Design the left side wall of a 4.6 t tracked robot's hull, 40 a year. Measure x rearward from 20 mm behind the midpoint between the track's idlers and z up from the ground. The wall joins a belly at z = 180 that rises behind x = 1147 to z = 400 at the hull's rear face, x = 1419, and a nose whose face is at x = −894. It carries turned bosses with 60 mm spigots for the boom pivots at (1020, 1478) and (1020, 1748), the lift cylinder's foot at (915, 1165) and the blade pivot at (−900, 290). The track frame seats on pads at (−250, 320) and (680, 320), each with M16 threads on 260 × 100, and on a drive flange at (430, 595) with a 300 mm opening and six M16 on 372. Hoses need a 240 × 200 passage round (1088, 740). The deck lies at z = 850 and needs M8 threads at (−685, 832) and (−60, 832); the hood's M8 screws pass through at (150, 908), (560, 908) and (1340, 908), under a sill at z = 935. Two spray fittings need M10 threads at (−400, 760) and (−130, 790), and an oil filter needs M8 threads at (−350, 765) and (−350, 815). The lift cylinder puts 33 kN into this wall; mud and water reach it.

The boom pivots and the lift cylinder's foot push against each other, so I keep them in one plate. The hull wall simply continues upward as the tower's inner face, to z = 1870, and the force closes inside it without a splice. Forward, the same plate reaches past the nose to hold the blade pivot.

It is 12 mm S355, laser-cut flat, welded in and painted. At the cylinder foot, 33,000 / (60 × 12) gives 46 MPa of bearing pressure. The boss holes are 60.3 mm, which locates each spigot before welding.

The drive gets its 300 mm opening inside six 17.5 mm holes, and each pad gets four more. The hose passage is 255 × 220 with 50 mm corners, since a sharp corner there would start cracks below the tower. The pivot and drive openings come from one cutting program, so they keep their relation to each other.

CAD program (CadQuery, mm):

```python
"""Hull side."""

import math
import cadquery as cq

PLATE = 12
COVER = 3
BELLY_Z, DECK_Z, SILL_Z, REAR_X = 180, 850, 935, 1419
NOSE = [(-700, DECK_Z - PLATE / 2), (-773, DECK_Z - PLATE / 2), (-888, 720), (-888, 480), (-700, BELLY_Z + PLATE / 2), (-600, BELLY_Z + PLATE / 2)]
NOSE_X = NOSE[2][0] - PLATE / 2
DECK_SCREWS = [(-685, 832), (-60, 832)]
SILL_SCREWS = [(150, 908), (560, 908), (1340, 908)]
LOOM_WAY = (960, 630, 1215, 850, 50)  # hoses pass here from the hull into each tower: two corners and their radius
SPRAY_NOZZLE = (-400, 760)
SPRAY_TEE = (-130, 790)
SPROCKET = (430, 595)
OUTRIGGERS = [(-250, 320), (680, 320)]
OUTRIGGER_BOLTS = [(x, z) for x in (-130, 130) for z in (-50, 50)]
DRIVE_WAY = 300
DRIVE_FLANGE_PCD = 372
BOSS_SPIGOT = 60
ARM_PIVOT, LINK_RISE, LIFT_FOOT = (1020, 1478), 270, (915, 1165)
LINK_PIVOT = (ARM_PIVOT[0], ARM_PIVOT[1] + LINK_RISE)
BLADE_PIVOT = (-900, 290)
FILTER_AT = (-290, 790)
FILTER_BOLTS = [(-60, -25), (-60, 25)]
CLEAR = {3: 3.4, 4: 4.5, 5: 5.5, 6: 6.6, 8: 9, 10: 11, 12: 13.5, 16: 17.5}


def polar(r, degrees, centre=(0, 0)):
    return centre[0] + r * math.cos(math.radians(degrees)), centre[1] + r * math.sin(math.radians(degrees))


def circle_of(count, pcd, centre=(0, 0), start=0):
    return [polar(pcd / 2, start + 360 * k / count, centre) for k in range(count)]


def about(centre, points):
    return [(centre[0] + u, centre[1] + v) for u, v in points]


def rim(workplane, points):
    """A closed outline through (u, v), from a sharp first corner; a third number rounds that corner."""
    outline = workplane.moveTo(*points[0])
    for before, here, after in zip(points, points[1:], points[2:] + points[:1]):
        if len(here) == 2:
            outline = outline.lineTo(*here)
            continue
        p = cq.Vector(*here[:2])
        a, b = (cq.Vector(*before[:2]) - p).normalized(), (cq.Vector(*after[:2]) - p).normalized()
        half, r = math.acos(a.dot(b)) / 2, here[2]
        start = p + a * (r / math.tan(half))
        middle = p + (a + b).normalized() * (r / math.sin(half) - r)
        end = p + b * (r / math.tan(half))
        outline = outline.lineTo(start.x, start.y).threePointArc((middle.x, middle.y), (end.x, end.y))
    return outline.close()


def window(u0, v0, u1, v1, r):
    return (
        cq.Workplane("XY")
        .box(u1 - u0, PLATE, v1 - v0)
        .edges("|Y")
        .fillet(r)
        .translate(((u0 + u1) / 2, 0, (v0 + v1) / 2))
    )


TOWER_TOP = [(1242, 1390, 600), (1187, 1700, 400)]
TOWER_FRONT = [(870, 1860, 60), (790, 1380, 800), (750, 1130, 200)]
DRIVE_FLANGE_BOLTS = circle_of(6, DRIVE_FLANGE_PCD, start=30)


def make_hull_side():
    outline = [(-705, BELLY_Z), (1152, BELLY_Z), (REAR_X, 398), (REAR_X, SILL_Z, 10), (1218, SILL_Z, 20), *TOWER_TOP, (1110, 1870, 30), *TOWER_FRONT,
               (690, SILL_Z, 30), (85, SILL_Z, 10), (50, DECK_Z - COVER), (-774, DECK_Z - COVER), (NOSE_X - 1, 720), (NOSE_X - 1, 400, 60), (-960, 325, 50), (-945, 228, 50)]
    holes = [
        ([LINK_PIVOT, ARM_PIVOT, LIFT_FOOT, BLADE_PIVOT], BOSS_SPIGOT + 0.3),
        ([SPROCKET], DRIVE_WAY),
        ([bolt for at in OUTRIGGERS for bolt in about(at, OUTRIGGER_BOLTS)], CLEAR[16]),
        (DECK_SCREWS, 8),
        (SILL_SCREWS, CLEAR[8]),
        ([SPRAY_NOZZLE, SPRAY_TEE], 10),
        (about(FILTER_AT, FILTER_BOLTS), 8),
        (about(SPROCKET, DRIVE_FLANGE_BOLTS), CLEAR[16]),
    ]
    side = cq.Workplane("XZ", origin=(0, PLATE / 2, 0))
    hull = rim(side, outline).extrude(PLATE).cut(window(*LOOM_WAY))
    for centres, d in holes:
        hull = hull.cut(
            cq.Workplane("XZ", origin=(0, PLATE / 2, 0)).pushPoints(centres).circle(d / 2).extrude(PLATE)
        )
    return hull


result = make_hull_side()
```
